- Job: stiffens the front edge of a combat robot's floor plate and carries the frame's front load out to two roller forks.
- Datum: robot centreline, front edge of the floor plate outboard of the bulkheads, and the floor. Between the bulkheads a tongue of the plate reaches 28 mm further forward.
- Floor plate: underside 33.5 mm above the floor; the beam lies under it, along the front edge.
- Frame: two upright bulkheads stand on the plate at 131 to 135 mm each side of the centreline.
- Forks: centred 240 mm each side; their outer faces are 221 and 259 mm out. They are welded to the beam's front. The roller axis is 58 mm ahead of the edge.
- Load: up to 5.6 kN upward at one roller, when a throw stalls off centre.
- Collisions: a 6 mm strut, 140 to 146 mm out each side, pushes rearward on the beam at 16 to 32 mm above the floor.
- Keep 10 mm clear of the floor.
- One a year.

The rollers push up 107 mm outboard of the bulkheads, so this is a bending job in little height: 23.5 mm at most between plate and clearance line. I use 40 by 20 by 3 mm rectangular tube in S355, laid flat, sawn to 528 mm and welded under the plate. It reaches 264 mm from the middle, 5 mm past the outer fork faces, which leaves room for their welds.

Bending is 5.6 kN × 107 mm = 599 N m. The section modulus is about 1,780 mm³, which gives some 340 MPa, just under the yield of 355 MPa. The twist from a roller 58 mm ahead comes on top, so the beam relies on the floor plate welded along it. A closed tube takes that twist far better than an angle or flat bar.

The 20 mm front face covers the struts' whole height, and the tube's underside stays 13.5 mm off the floor. Square-cut ends are enough; there are no holes.

CAD program (CadQuery, mm):

```python
"""Front beam. Under the base plate's front edge, it carries the bulkheads on the two roller forks.

The origin is the tube's middle: on the robot's centreline, 20 mm behind the plate's front edge outboard of the bulkheads, and 23.5 mm above the floor.
x runs across, y rearward, z up.
"""

import cadquery as cq

BEAM = 40
BEAM_WALL = 3
BEAM_R = 4
FRONT_BEAM_X, FRONT_BEAM_H = 264, 20
height = FRONT_BEAM_H
half_length = FRONT_BEAM_X

bore = (
    cq.Workplane("XY")
    .box(2 * half_length, BEAM - 2 * BEAM_WALL, height - 2 * BEAM_WALL)
    .edges("|X")
    .fillet(BEAM_R - BEAM_WALL)
)

beam = (
    cq.Workplane("XY")
    .box(2 * half_length, BEAM, height)
    .edges("|X")
    .fillet(BEAM_R)
    .cut(bore)
)

result = beam
```
